The driver's seat stands over the drive motor, and nothing below can support it. The only strong neighbour is a 15 mm steel bulkhead in front. Design the part that carries the seat from there.

Coordinates: x forward, y left, z up from the floor.
- Bulkhead: rear face x = 295, with M10 threads at z = 905, y = −300, −140 and 20.
- Seat: four M8 screws from above at x = −30 and 190, y = −300 and 20. They pass through a plastic cover whose underside is at z = 856; the cover is clamped between seat and bracket.
- Motor encoder: top at z = 837, around x = 0, y = 0. It must not be touched.

Take 2,000 N down at x = 80 for a heavy driver dropping into the seat. The seat comes off for motor service, so its screws must not need a spanner from below. Indoor use. 150 trucks a year, one each.

With support on one side only, this is a cantilever, and a single bent plate does it without welding: 8 mm S235, 380 mm wide, laser-cut and bent once. The flat leaf lies at z = 848 to 856 under the cover and reaches back to x = −70. The upright leaf, 80 mm high, goes against the bulkhead with three 11 mm holes.

From the load to the upright leaf is 207 mm: 2,000 × 207 / 4,053 mm³ = 102 MPa, under half the yield of S235. Above the encoder the leaf sags about 3 mm, and the gap is 11 mm, so thinner plate would start to use up both margins.

The seat's four holes are threaded M8 in the 8 mm plate. The screws therefore go in and out from above, with no nuts to hold beneath. The bend has an inner radius of 10 mm, easy for this thickness.

The model, in FreeCAD:

```python
"""Seat bracket."""

import math
import FreeCAD as App
import Part
from FreeCAD import Vector

CLEAR = {3: 3.4, 4: 4.5, 5: 5.5, 6: 6.6, 8: 9, 10: 11, 12: 13.5, 14: 15.5, 16: 17.5, 20: 22}  # ISO 273
BULK_X, BULK_T = 310, 15
BULK_REAR = BULK_X - BULK_T
BONNET_T = 4
COVER_STEPS = (650, 762, 860)
SEAT_SCREWS = [(x, y) for x in (-30, 190) for y in (-300, 20)]
SEAT_HANGERS = (-300, -140, 20)
SEAT_BRACKET_T = 8

low = COVER_STEPS[2] - BONNET_T - SEAT_BRACKET_T
bend_r = 18
bend = Vector(BULK_REAR - bend_r, 50, low + bend_r)


def bend_points(r):
    """Start, middle and end of the bend's arc, from the flat to the upright."""
    c = r * math.cos(math.pi / 4)
    return [bend + Vector(0, 0, -r), bend + Vector(c, 0, -c), bend + Vector(r, 0, 0)]


outer = bend_points(bend_r)
inner = bend_points(bend_r - SEAT_BRACKET_T)
a = Vector(-70, 50, low)
b = Vector(BULK_REAR, 50, low + 80)
c = Vector(BULK_REAR - SEAT_BRACKET_T, 50, low + 80)
d = Vector(-70, 50, low + SEAT_BRACKET_T)

profile = Part.Wire([
    Part.LineSegment(a, outer[0]).toShape(),
    Part.Arc(*outer).toShape(),
    Part.LineSegment(outer[2], b).toShape(),
    Part.LineSegment(b, c).toShape(),
    Part.LineSegment(c, inner[2]).toShape(),
    Part.Arc(*inner[::-1]).toShape(),
    Part.LineSegment(inner[0], d).toShape(),
    Part.LineSegment(d, a).toShape(),
])
bracket = Part.Face(profile).extrude(Vector(0, -380, 0))

holes = [Part.makeCylinder(8 / 2, SEAT_BRACKET_T + 2, Vector(x, y, low - 1)) for x, y in SEAT_SCREWS]
holes += [
    Part.makeCylinder(CLEAR[10] / 2, SEAT_BRACKET_T + 2, Vector(BULK_REAR + 1, y, COVER_STEPS[2] + 45), Vector(-1, 0, 0))
    for y in SEAT_HANGERS
]

result = bracket.cut(holes)
Part.show(result)
```
